The gripper hose of a robot runs down the outside of the forearm and then hangs in a loop that moves with the wrist. It needs holding just before the loop.

Measured from the midpoint between two M4 threads in the forearm's cover, which stand at y ±21:

- The 11 mm hose runs along y, 25 mm to one side of the threads.
- It's held by two bought clips, each 10 mm wide, with an M3 screw 13 mm from the hose's centre, on the side of the threads.
- The hose must be free to bend beyond y = 32.
- The cover is thin and can't take more threads.
- The loop tugs with up to 50 N in any direction, millions of times.
- Oil mist and washing.

Make 3,000 a year.

A flat plate carries the clips' threads that the cover can't. It is 38 x 58 mm with 5 mm corners, and reaches from the two M4 screws out under the hose.

The M3 threads lie 12 mm to the side of the M4 line, at y = 0 and 24. Two clips 24 mm apart keep the hose from swivelling. The upper one ends at y = 29 and the plate at 31, so the hose can bend freely beyond.

At 4.76 mm thick, it takes all 4.2 mm that an M3x8 reaches past the clip's 3.8 mm foot, over eight turns, and no nut has to fit between plate and cover. A 50 N pull at the hose, 25 mm from the screws, bends the plate with 50 × 25 / (49 × 4.76² / 6) = 7 MPa, low enough for endless tugging.

It's laser cut from 6061-T6, tapped, and tumbled to take the sharp edges off near the hose. Black paint protects it.

The part in CadQuery (millimetres):

```python
"""Hose bracket. The midpoint between the M4 screws lies at x = -17, y = 0, and the hose at x = -42; z = 0 is the face on the cover."""

import cadquery as cq

CLEARANCE = {3: 3.4, 4: 4.5, 5: 5.5, 6: 6.6, 8: 9}
CLIP_ARM = 7.5
HOSE_D, HOSE_AT, HOSE_BOSSES, HOSE_CLIPS = 11, -42, [(-17, -21), (-17, 21)], [0, 24]  # the upper clip leaves the hose its bend radius
TAPPED_PLATE = 4.76

BRACKET_SCREWS = HOSE_BOSSES  # M4
CLIP_SCREWS = [(HOSE_AT + HOSE_D / 2 + CLIP_ARM, y) for y in HOSE_CLIPS]  # M3, tapped through

plate = (
    cq.Workplane("XY")
    .box(38, 58, TAPPED_PLATE, centered=(True, True, False))
    .edges("|Z")
    .fillet(5)
    .translate((HOSE_AT + 12, 2, 0))
)

result = (
    plate
    .cut(cq.Workplane("XY").pushPoints(BRACKET_SCREWS).circle(CLEARANCE[4] / 2).extrude(TAPPED_PLATE))
    .cut(cq.Workplane("XY").pushPoints(CLIP_SCREWS).circle(3 / 2).extrude(TAPPED_PLATE))
)
```
